Design the bottom plate of a wafer pod's floor; it stands on a load port and carries the latch. It closes a shell with a 255 x 264.6 mm opening, R10, whose 3 mm rim has four finger windows, 24 mm wide and open below, at x = ±64.5 in its two y sides. Measured from its centre and underside, the port's pins need 6.5 mm holes at (±100, 66) and (0, -120), and two drive pins sweep a quarter turn at 13 mm radius, counterclockwise from the x axis as seen from above. The drive pins enter 8 mm collars under a 78 mm cam, which runs 3.5 mm up and is pressed down with 28 N; the plate must stop it at both ends. Two latch plates slide 9 mm along y. Their fingers, 22.5 mm wide at x = ±64.5, run 6.5 mm up, and their 22 mm wide tails fall to 4 mm. Two leaf springs have eyes for 3 mm pins at (±45, ±18). Static must drain to the port. Yearly need: 5,000.

Everything in the latch should lie in place before the shell goes on, so this plate is also the assembly tray. It is a 3 mm injection moulding in conductive PC, with all its features standing along the pull.

A hollow 10 mm post is the cam's pivot, and a narrow ring 0.5 mm high carries the cam. Two curved slots, 9.2 mm wide, let the collars through; their ends are placed to touch the collars after 90 degrees. Rails hold up the latch plates' fingers and tails, and fences guide them with 0.3 mm play a side.

The registration holes are 6.5 x 7.5 mm, long toward the centre, so that mould shrinkage neither binds the pins nor shifts the plate. They are blind, 8 mm deep. Sixteen recessed screw seats, four of them near the cam, tie the plate to the shell so that both bend together.

The part in CadQuery (millimetres):

```python
"""Door lower plate. Sits on the port door, and holds the whole latch in place before the upper plate goes on"""

import math
import cadquery as cq

DRAFT, FINE_DRAFT = 1, 0.6
PLAY = 0.3  # between moulded pieces that run
RIB = 2
LATCH_X, PRONG_PITCH = 64.5, 14.5
LEDGE_Z = 7.5
DOOR_X, DOOR_Y, DOOR_R = 130.5, 135.3, 13  # SEMI E19.4 port door: 261.86 x 271.42 at least, R13.08
RIM_WALL = 3
LOWER_T = 3
THIN = 2.5
CROSS_RIB_Y = 40
HUB_SCREW_X = 30
DOOR_SCREWS = [(a * x, b * y) for x, y in ((112, 112), (112, CROSS_RIB_Y), (30, 117.5), (HUB_SCREW_X, CROSS_RIB_Y)) for a in (-1, 1) for b in (-1, 1)]
SCREW_SEAT_Z = 3.2
SCREW_BOSS_Z = 6.2
SCREW_CUP_D = 11.5
REGISTER_HOLES, REGISTER_D, REGISTER_LENGTH, REGISTER_DEPTH = [(-100, 66), (100, 66), (0, -120)], 6.5, 7.5, 8  # for the registration pins of a SEMI E19.4 port; sizes and places assumed
DRIVE_R = 13
COLLAR_D = 8
CAM_Z = 3.5
CAM_T = 3
CAM_PIVOT_D = 10
CAM_TURN = 90
CAM_TOP = CAM_Z + CAM_T
TAIL_W = 22
PRONG_W = 8
FINGER_W = PRONG_PITCH + PRONG_W
KEEL_Z = 6.5
TAIL_REST_Z = 4  # a released tail falls on its rail, just clear of the cam
KEEL_RAIL, TAIL_RAIL, FINGER_FENCE, TAIL_FENCE, FENCE_Z = (106, 18), (47, 14), (118, 12), (53, 9), 10.5  # y of the middle, length
DETENT_X, DETENT_SPAN, DETENT_T, DETENT_H, DETENT_PIN_D, DETENT_Z = 45, 36, 1.6, 7, 3, 3.3
SMALL_CLEAR = 3.3


def at(z, x=0, y=0):
    """A level workplane at height z."""
    return cq.Workplane("XY", origin=(x, y, z))


def polar(r, angle):
    return r * math.cos(angle), r * math.sin(angle)


inset, beside = RIM_WALL + 0.3, PLAY + RIB / 2
outline = cq.Sketch().rect(2 * (DOOR_X - inset), 2 * (DOOR_Y - inset)).vertices().fillet(DOOR_R - inset)
plate = at(0).placeSketch(outline).extrude(LOWER_T, taper=DRAFT)

# sills of the finger windows
plate = plate.union(at(0).rarray(2 * LATCH_X, 2 * (DOOR_Y - 2.5), 2, 2).rect(FINGER_W + 0.9, 5).extrude(LOWER_T, taper=DRAFT))
plate = plate.union(
    at(LOWER_T).rarray(2 * LATCH_X, 2 * (DOOR_Y - 2), 2, 2).rect(FINGER_W, THIN).extrude(LEDGE_Z - 0.5 - LOWER_T, taper=DRAFT)
)

# Rails carry the latch plates, fences guide them
for x, (y, length), top in ((LATCH_X, KEEL_RAIL, KEEL_Z - 0.2), (TAIL_W / 4, TAIL_RAIL, TAIL_REST_Z),
                            (LATCH_X + FINGER_W / 2 + beside, FINGER_FENCE, FENCE_Z), (TAIL_W / 2 + beside, TAIL_FENCE, FENCE_Z)):
    plate = plate.union(at(LOWER_T).rarray(2 * x, 2 * y, 2, 2).rect(RIB, length).extrude(top - LOWER_T, taper=FINE_DRAFT))

# Thrust ring and pivot of the cam, slots for its drive collars, pins for the detents
plate = plate.union(at(LOWER_T).circle(DRIVE_R + 7).circle(DRIVE_R + 5).extrude(CAM_Z - LOWER_T))
pivot = (
    at(LOWER_T).circle(CAM_PIVOT_D / 2).extrude(CAM_TOP - LOWER_T)
    .union(at(CAM_TOP).circle(CAM_PIVOT_D / 2).extrude(FENCE_Z + 1 - CAM_TOP, taper=8))
)
plate = plate.union(pivot)
plate = plate.cut(at(FENCE_Z + 1).circle(CAM_PIVOT_D / 2 - 2).extrude(LOWER_T - FENCE_Z - 1, taper=DRAFT))

short = 2 * PLAY / DRIVE_R  # so that the slots' ends stop the cam's collars
first, last = short, math.radians(CAM_TURN) - short
inner, outer = DRIVE_R - COLLAR_D / 2 - 2 * PLAY, DRIVE_R + COLLAR_D / 2 + 2 * PLAY
collar_slot = (
    at(0)
    .moveTo(*polar(outer, first))
    .threePointArc(polar(outer, (first + last) / 2), polar(outer, last))
    .tangentArcPoint(polar(inner, last), relative=False)
    .tangentArcPoint(polar(inner, first), relative=False)
    .tangentArcPoint(polar(outer, first), relative=False)
    .close()
    .extrude(LOWER_T)
)
for start in (0, 180):
    plate = plate.cut(collar_slot.rotate((0, 0, 0), (0, 0, 1), start))

plate = plate.union(
    at(LOWER_T).rarray(2 * DETENT_X, DETENT_SPAN, 2, 2).circle(DETENT_PIN_D / 2 + DETENT_T).extrude(DETENT_Z - LOWER_T)
)
plate = plate.union(
    at(DETENT_Z).rarray(2 * DETENT_X, DETENT_SPAN, 2, 2).circle(DETENT_PIN_D / 2).extrude(DETENT_H, taper=FINE_DRAFT)
)

# The registration holes are oblong toward the centre, so that shrinkage neither binds nor shifts the door
for x, y in REGISTER_HOLES:
    angle = math.degrees(math.atan2(y, x))
    plate = plate.union(
        at(LOWER_T, x, y)
        .slot2D(REGISTER_LENGTH + 2 * THIN, REGISTER_D + 2 * THIN, angle)
        .extrude(REGISTER_DEPTH + THIN - LOWER_T, taper=DRAFT)
    )
    plate = plate.cut(at(0, x, y).slot2D(REGISTER_LENGTH, REGISTER_D, angle).extrude(REGISTER_DEPTH, taper=FINE_DRAFT))
    plate = plate.cut(at(0, x, y).slot2D(REGISTER_LENGTH + 2, REGISTER_D + 2, angle).extrude(1.2, taper=45))

plate = plate.union(at(LOWER_T).pushPoints(DOOR_SCREWS).circle(SCREW_CUP_D / 2).extrude(SCREW_BOSS_Z - LOWER_T, taper=DRAFT))
plate = plate.cut(at(0).pushPoints(DOOR_SCREWS).circle(6.8 / 2).extrude(SCREW_SEAT_Z, taper=DRAFT))
plate = plate.cut(at(SCREW_SEAT_Z).pushPoints(DOOR_SCREWS).circle(SMALL_CLEAR / 2).extrude(SCREW_BOSS_Z - SCREW_SEAT_Z))

result = plate
```
